- Presses a pair of rubber discs onto the turret of a robot, where the cable harness comes up through the swing axis. The discs grip the cables, so that the turret's turning doesn't pull on plugs above.
- Datum: a machined face with a 96 mm hole in it and four M5 threads on a 122 mm circle.
- The discs lie on this face, stacked. Each is 109.5 mm across and 6 mm thick, with slits from its rim to every cable hole. The slits must close and the rubber must grip.
- The cables fill a circle of 74 mm and must not touch metal.
- Swing is 180° each way, all day.
- Quantity: 100 a year.

The ring must squeeze the discs in two directions: inward, to close their slits, and downward, to hold them. A turned ring with a stepped bore does both.

Its recess is 108 mm across, 1.5 mm less than the discs, which pushes the slits shut round the cables. It is 10 mm deep for a 12 mm stack, so the screws press the rubber by 2 mm until the ring meets the turret. The clamping is then set by the ring's depth and not by the fitter.

Above the recess a 5 mm lip narrows to 88 mm. It covers the discs by about 10 mm all round and stays 7 mm clear of the cables. The turret's hole is 96 mm across, so only the outer 6 mm of the discs are clamped between lip and turret. That is enough to hold them: squeezed from 12 to 10 mm, rubber with a modulus of about 4 MPa presses with 0.7 MPa, or 1.3 kN on these 1,900 mm², many times the weight of the cables. The outside is 136 mm, which puts the four screw holes in the middle of a 14 mm wall. S235 is strong enough for this, and zinc plating protects it.

The model, in OpenSCAD:

```openscad
// Harness clamp ring.

$fn = 192;

LEAD_IN = 0.8;
CLEARANCE = 5.5;  // M5

GROMMET = 6;
outside_d = 136;
seat_d = 108;
inside_d = 88;
height = 15;
seat_depth = 2 * GROMMET - 2;

screw_circle_d = 122;
screw_count = 4;
first_screw = 45;

eps = 0.1;

// The turned section, with a lead-in on every edge that stands out.
module section() {
    polygon([
        // outside
        [outside_d / 2 - LEAD_IN, 0],
        [outside_d / 2, LEAD_IN],
        [outside_d / 2, height - LEAD_IN],
        [outside_d / 2 - LEAD_IN, height],
        // inside
        [inside_d / 2 + LEAD_IN, height],
        [inside_d / 2, height - LEAD_IN],
        [inside_d / 2, seat_depth + LEAD_IN],
        [inside_d / 2 + LEAD_IN, seat_depth],
        [seat_d / 2, seat_depth],
        [seat_d / 2, LEAD_IN],
        [seat_d / 2 + LEAD_IN, 0]
    ]);
}

module screw_holes() {
    for (k = [0 : screw_count - 1])
        rotate([0, 0, first_screw + 360 * k / screw_count])
            translate([screw_circle_d / 2, 0, -eps])
                cylinder(d = CLEARANCE, h = height + 2 * eps);
}

difference() {
    rotate_extrude() section();
    screw_holes();
}
```
